- Guard ring at the hose end of a suction pool cleaner: it meets the wall first and rolls along it, so that the cleaner turns away.
- It turns freely on an acetal journal, 40.8 mm across. Heights are from the lower edge of the journal's groove, toward the hose.
- Groove: 39.1 mm across, from 0 to 6. The journal ends at 22.5, after a 2 mm cone down to 38.7 mm.
- Beyond that is a hose end, up to 38.6 mm across. The hose's cuff may reach down to 27.
- A nut, 68 mm across, ends 1 mm below the groove.
- The customer fits and removes it by hand, and must not be able to fit it upside down.
- The wall pushes the rim with up to 5 N, at 45° to the hoop's axis.
- It ships flat in a carton 460 mm wide, which may be dropped.

Customers fit this part themselves, so it has to snap on by hand and survive the post. Polypropylene flexes without cracking.

The rim is 342 mm across, 6.4 × 5 mm in section. Three spokes run to the hub, and between them three shorter stays end on bows that curve in from the rim. The spokes deepen from 4.4 to 7 mm toward the hub, where the bending is greatest. Of the 5 N, 3.5 N acts along the axis. If one spoke carried it all, its root would see 3.5 × 133 / 20.8 = 22 MPa, under PP's yield near 30, and the rim shares it out.

The hub has 0.25 mm of play on the journal. The journal's cone spreads six fingers, which snap 0.6 mm into the groove; a ramp on their hose side lets the hoop pull off again. Three keys pass the hose end but not the journal's shoulder, which stops it from going on upside down.

It is injection moulded, parted in the plane of the rim, with a gate on the hub at each spoke.

The model, in build123d:

```python
"""Hoop. Its origin is in the plane of the rim, 16 mm above the lower edge of the journal's groove, and Z points toward the hose.
GROOVE and HOOP_AT are heights along the cleaner's tubes, from a point in its foot."""

import math
from build123d import *

WALL = 2.5
DRAFT = 1
PLAY = 0.25
JOURNAL_R = 20.4
GROOVE = (634, 640)
CUFF_D = 38
CUFF_TAPER = 0.3
HOOP_AT = 650
HOOP_R = 168
RIM_WIDTH = 6.4
RIM_HEIGHT = 5
SPOKE_WIDTH, SPOKE_ROOT, SPOKE_TIP = 3.4, 7, 4.4  # the spokes deepen toward the hub: 4 MPa at a root for each newton on the rim
STAY_WIDTH, STAY_ROOT, STAY_TIP, BOW_HEIGHT = 3, 6.4, 4, 4.6
BOWS, BOW_NEAR_R, BOW_HALF_ANGLE = 3, 77, 44
HUB_R, HUB_BELOW, HUB_ABOVE, FINGERS, FINGER_GAP = 34.5, 4, 10, 6, 7
HUB_BORE_R, HUB_CATCH, HUB_WEB = JOURNAL_R + PLAY, GROOVE[1] - PLAY - HOOP_AT, HUB_ABOVE - WALL
HUB_BARB_R, HUB_RAMP = JOURNAL_R - 0.6, 1  # the journal's cone spreads the fingers as it goes on, the ramp as it comes off
HUB_KEYS, HUB_KEY_R, HUB_KEY_WIDTH = 3, CUFF_D / 2 + CUFF_TAPER + PLAY, 4


def sin(angle):
    return math.sin(math.radians(angle))


def cos(angle):
    return math.cos(math.radians(angle))


def tapered_spoke(end, width, root, tip):
    with BuildPart() as spoke:
        for radius, height in ((HUB_R - 1.5, root), (end, tip)):
            with BuildSketch(Plane.YZ.offset(radius)):
                SlotOverall(height, width, rotation=90)
        loft()
    return spoke.part


sleeve_r, tips = HUB_BORE_R + 2.3, GROOVE[0] - HOOP_AT
bow_end = (HOOP_R * cos(BOW_HALF_ANGLE), HOOP_R * sin(BOW_HALF_ANGLE))
with BuildPart() as bow:
    with BuildLine() as arc:
        ThreePointArc(bow_end, (BOW_NEAR_R, 0), (bow_end[0], -bow_end[1]))
    with BuildSketch(Plane(arc.line @ 0, x_dir=(0, 0, 1), z_dir=arc.line % 0)):
        SlotOverall(BOW_HEIGHT, SPOKE_WIDTH)
    sweep()
    add(tapered_spoke(BOW_NEAR_R, STAY_WIDTH, STAY_ROOT, STAY_TIP))
with BuildPart() as hoop:
    with BuildSketch(Plane.XZ) as hub:
        with BuildLine():
            Polyline((HUB_BARB_R + 0.2, tips), (sleeve_r - 0.3, tips), (sleeve_r, HUB_WEB), (HUB_R - WALL - 0.3, HUB_WEB),
                     (HUB_R - WALL, -HUB_BELOW), (HUB_R - 0.1, -HUB_BELOW), (HUB_R, 0), (HUB_R - 0.3, HUB_ABOVE),
                     (HUB_BORE_R + 0.25, HUB_ABOVE), (HUB_BORE_R, HUB_CATCH), (HUB_BARB_R, HUB_CATCH - HUB_RAMP),
                     (HUB_BARB_R, tips + 2), close=True)
        make_face()
        fillet([v for v in hub.vertices() if v.X > HUB_R - 1 and v.Y > HUB_WEB], WALL)
    revolve(axis=Axis.Z)
    with BuildSketch(Plane.XY.offset(tips)):
        with PolarLocations(HUB_BORE_R + 1, FINGERS, 180 / FINGERS):
            Rectangle(6, FINGER_GAP)
    extrude(amount=2 - tips, taper=DRAFT, mode=Mode.SUBTRACT)
    # every second gap runs up to a key
    with BuildSketch(Plane.XY.offset(2)):
        with PolarLocations(HUB_BORE_R + 1, HUB_KEYS, 180 / FINGERS):
            Rectangle(4.6, HUB_KEY_WIDTH + 1.5)
    extrude(amount=HUB_WEB - 2, taper=DRAFT, mode=Mode.SUBTRACT)
    with BuildSketch(Plane.XY.offset(HUB_WEB)):
        with PolarLocations(HUB_KEY_R + 1, HUB_KEYS, 180 / FINGERS):
            Rectangle(2, HUB_KEY_WIDTH)
    extrude(amount=HUB_ABOVE - HUB_WEB, taper=DRAFT)
    with BuildSketch(Plane.XZ):
        with Locations((HOOP_R, 0)):
            SlotOverall(RIM_WIDTH, RIM_HEIGHT)
    revolve(axis=Axis.Z)
    with PolarLocations(0, BOWS):
        add(bow.part)
    with PolarLocations(0, BOWS, 180 / BOWS):
        add(tapered_spoke(HOOP_R, SPOKE_WIDTH, SPOKE_ROOT, SPOKE_TIP))

result = hoop.part
```
